A robot's tool shaft rises out of the top of its arm at every pick, with an air hose looping over it, and both need a housing. Measure from the shaft's axis and the arm's flat deck. The opening in the deck runs from 70 mm behind to 34 ahead and 22 to each side. M3 threaded inserts lie 42 mm behind and 14 ahead, 28.5 to each side. At its highest the shaft stands 153 mm above the deck, with a 34 mm collar just below its end. The hose loops from the shaft to a point 27 mm behind and 11 aside, and its crest reaches 166 mm. Two sunken ports begin 88 mm behind. The guard roof is 266 mm above the deck. The housing swings with the arm, so keep it slim. 600 a year.

What moves inside is tall and narrow, so the housing is a fin: 110 x 50 mm at the root, 170 mm high, and well under the roof. It is moulded in PC-ABS with a 2.5 mm wall, which keeps it light on a fast arm.

The height comes from the hose. Its crest at 166 mm has just over 1 mm left under the top. The width comes from the collar: near the top the inside still leaves about 2 mm on each side of it. From there the walls spread downward, from 43 mm outside to 50 at the root, which also lets the part leave the mould. The top slopes down toward the rear, behind the hose's crest, and a low spine runs up the lower part of the back.

A flange, 4 mm thick and 7 mm wide, goes round the foot. It covers the edge of the deck's opening, takes the four M3 screws from above, and ends 8 mm before the ports.

The model, in CadQuery:

```python
"""Shaft cap. x runs forward from the joint on which the arm swings, with the shaft's axis at 240; z runs up from the floor, with the deck at 534."""

import math
import cadquery as cq

CLEARANCE = {3: 3.4, 4: 4.5, 5: 5.5, 6: 6.6, 12: 13.5}


def pairs(*spots):
    """Each spot and its mirror image."""
    return [(x, way * y) for x, y in spots for way in (1, -1)]


OUTER_LENGTH = 240
SEAM_Z = 444
NOSE_PAD_X = OUTER_LENGTH + 62
DECK_TOP = 534
FIN_FLANGE_H, FIN_FLANGE_W, FIN_KINK, FIN_TOP = 4, 7, 635, 704
FIN_ROOT = [(184, 8, 17), (260, 8, 17)]
FIN_WAIST = [(190, 7.5, 15.5), (258, 7.5, 15.5)]
FIN_TIP = [(199, 7.5, 14), (256, 7.5, 14)]
FIN_BROW = [(150, 684), (216, FIN_TOP)]  # the top falls toward the rear
FIN_SPINE, FIN_SPINE_TOP = [(172, 3, 8), (200, 3, 8)], 632
FIN_SCREWS = pairs((198, 28.5), (254, 28.5))
THIN_WALL = 2.5


def plan(circles, z=0.0, inset=0.0):
    """The face inside the band round the circles and their mirror images, at height z."""
    (x0, y, r), (x1, _, _) = circles
    r -= inset
    k = r * math.sqrt(0.5)
    rim = (
        cq.Workplane("XY", origin=(0, 0, z))
        .moveTo(x0 - r, -y)
        .threePointArc((x0 - k, -y - k), (x0, -y - r))
        .lineTo(x1, -y - r)
        .threePointArc((x1 + k, -y - k), (x1 + r, -y))
        .lineTo(x1 + r, y)
        .threePointArc((x1 + k, y + k), (x1, y + r))
        .lineTo(x0, y + r)
        .threePointArc((x0 - k, y + k), (x0 - r, y))
        .close()
    )
    return cq.Face.makeFromWires(rim.val())


def loft(*plans, ruled=False):
    """The solid through the plans, from the lowest up."""
    return cq.Workplane(obj=cq.Solid.makeLoft([p.outerWire() for p in plans], ruled))


def fin_body(wall=0.0):
    """The shaft cap: a narrow fin in which the air tube loops, with a spine down its back."""
    root = DECK_TOP + (-1 if wall else 1)
    (x0, z0), (x1, z1) = FIN_BROW
    view = (
        cq.Workplane("XZ", origin=(0, 150, 0))
        .polyline([(x0, SEAM_Z), (x0, z0), (x1, z1), (NOSE_PAD_X, z1), (NOSE_PAD_X, SEAM_Z)])
        .close()
    )
    if wall:
        view = view.offset2D(-wall, "intersection")
    view = view.extrude(300).edges(cq.selectors.NearestToPointSelector((x1, 0, z1))).fillet(100 - wall)

    spine = (
        loft(plan(FIN_SPINE, root, wall), plan(FIN_SPINE, FIN_SPINE_TOP - wall, wall + 2), ruled=True)
        .faces(">Z")
        .edges()
        .fillet(4 - wall)
    )

    body = loft(
        plan(FIN_ROOT, root, wall), plan(FIN_WAIST, FIN_KINK, wall), plan(FIN_TIP, FIN_TOP + 1, wall)
    ).intersect(view)
    # the rim of the top, without the two lines across it where the brow bends
    body = (
        body.faces()
        .filter(lambda f: f.normalAt().z > 0.9)
        .edges()
        .filter(lambda e: abs(e.Center().y) > 1 or abs(e.Center().x - x1) > 20)
        .fillet(6 - wall)
        .union(spine)
    )

    if not wall:
        flange = loft(
            plan(FIN_ROOT, DECK_TOP, -FIN_FLANGE_W - 0.4),
            plan(FIN_ROOT, DECK_TOP + FIN_FLANGE_H, -FIN_FLANGE_W),
            ruled=True,
        )
        bore = cq.Solid.makeCone(CLEARANCE[3] / 2, (CLEARANCE[3] + 0.2) / 2, FIN_FLANGE_H + 1)
        bores = (
            cq.Workplane("XY", origin=(0, 0, DECK_TOP - 1))
            .pushPoints(FIN_SCREWS)
            .eachpoint(lambda loc: bore.moved(loc), True)
        )
        body = body.union(flange).cut(bores)
    return body


result = fin_body().cut(fin_body(THIN_WALL))
```
